Two gear axles in a small servo end in the roof of its glass-filled nylon case, and each end needs a bearing point; that makes 40,000 a year of one common piece. One axle is a fixed steel pin of 1.99 mm that reaches 2.9 mm past the thrust face and has a 0.3 mm chamfer at its tip. It presses sideways with about 280 N at stall. The other is a 1.98 mm hardened journal that turns at up to 700 rpm under less load. Gears may rub lightly on the thrust face. There is a 6.6 mm boss round each axle and 3.8 mm of depth from the thrust face to the outside of the roof. Both axles must find their holes blind when the case is closed.

The pin's load settles the need for metal: 280 N on 1.99 x 2.3 mm of full contact is about 61 MPa, too much for nylon to hold its shape under. Spread over a 3.8 mm outside diameter and 3 mm of length, the nylon sees 280 / 11.4 = 25 MPa.

I turn it from C360 brass, which cuts freely and runs well against hardened steel. The bore is reamed to 2.00 mm, so the pin has 0.01 mm of play and the journal 0.02 mm.

A 0.3 mm lead-in at the thrust face adds to the axle's chamfer for blind closing. At the far end a flange, 4.5 mm across and 0.6 mm thick, locks the bush when the case is moulded round it. The 3 mm length leaves 0.8 mm of roof above.

The model, in OpenSCAD:

```openscad
// Top bush.

$fn = 96;

LEAD_IN = 0.3;
TOOTH_BREAK = 0.1;
BORE_D = 2;
BUSH_D = 3.8;
BUSH_FLANGE_D = 4.5;
BUSH_FLANGE_L = 0.6;
TOP_BUSH_L = 3;

// From the thrust face up; the flange locks it in the plastic.
module bush(length) {
    step = length - BUSH_FLANGE_L;
    rotate_extrude()
        polygon([
            [BORE_D / 2 + LEAD_IN, 0],
            [BUSH_D / 2, 0],
            [BUSH_D / 2, step],
            [BUSH_FLANGE_D / 2, step],
            [BUSH_FLANGE_D / 2, length],
            [BORE_D / 2 + TOOTH_BREAK, length],
            [BORE_D / 2, length - TOOTH_BREAK],
            [BORE_D / 2, LEAD_IN]
        ]);
}

bush(TOP_BUSH_L);
```
